This plate closes the lower end of a vertical slide unit, supports the foot of its front cover and serves as the slide's bottom stop. From the unit's back face and middle: the body is a channel 94 mm wide and 43 mm deep with 6 mm walls, open to the front; the cover, 82 mm wide with an 8 mm rib along each side, lies 53 to 60 mm forward; a moving tool plate passes 62 mm forward; and a 15 mm rubber buffer lands 33 mm left and 38 mm forward, with up to 700 N, thrust and weight together, if the drive stalls against it. Screw heads inside end 1 mm above the body's end, the fixtures that hold the workpieces pass 37 mm below it, and a year's output needs 300.

The buffer's push sets the thickness; everything else only asks for a flat lid. I cut it by laser from 3 mm 5052-H32, 95 x 60.5 mm, with no folds.

The outline stands 0.5 mm past the body's sides and the cover's front, which hides small errors in the two profiles, and leaves 1.5 mm to the tool plate.

Four M3 screws go into the side walls and two into the cover's ribs. One wall screw sits 11.2 mm from the buffer's centre and takes most of the push. If a 30 mm wide strip carries the bending, the stress is 6 x 700 x 11.2/(30 x 3²) = 174 MPa, against a yield of about 195. At 2 mm thick it would be 392 MPa, and the plate would stay bent.

CAD program (CadQuery, mm):

```python
"""Z end plate, in the machine's y and z but with x from the unit's own middle: y = 356 is the unit's back face, with the front toward -Y, and z = 293 the body's lower end."""

import cadquery as cq

CLEARANCE = {3: 3.4, 4: 4.5, 5: 5.5, 6: 6.6}


def span(width, middle=0):
    return middle - width / 2, middle + width / 2


def size(ends):
    return ends[1] - ends[0]


def mid(ends):
    return (ends[0] + ends[1]) / 2


def grid(xs, ys):
    return [(x, y) for x in xs for y in ys]


Z_W = 94
Z_BODY_Y = (313, 356)
Z_BODY_Z = (293, 572)
Z_WALL = 6
Z_COVER_W = 82
Z_COVER_Y = (296, 303)
Z_COVER_EDGE = 8
LID_T = 3
Z_END_SCREWS = grid(span(Z_W - Z_WALL), (320, 350))
Z_COVER_SCREWS = grid(span(Z_COVER_W - Z_COVER_EDGE), (300,))

plate_y = (Z_COVER_Y[0] - 0.5, Z_BODY_Y[1])

plate = (
    cq.Workplane("XY", origin=(0, mid(plate_y), Z_BODY_Z[0] - LID_T))
    .rect(Z_W + 1, size(plate_y))
    .extrude(LID_T)
    .edges("|Z")
    .fillet(2)
    .faces(">Z")
    .workplane(origin=(0, 0, 0))
    .pushPoints(Z_END_SCREWS + Z_COVER_SCREWS)
    .hole(CLEARANCE[3])
)

result = plate
```
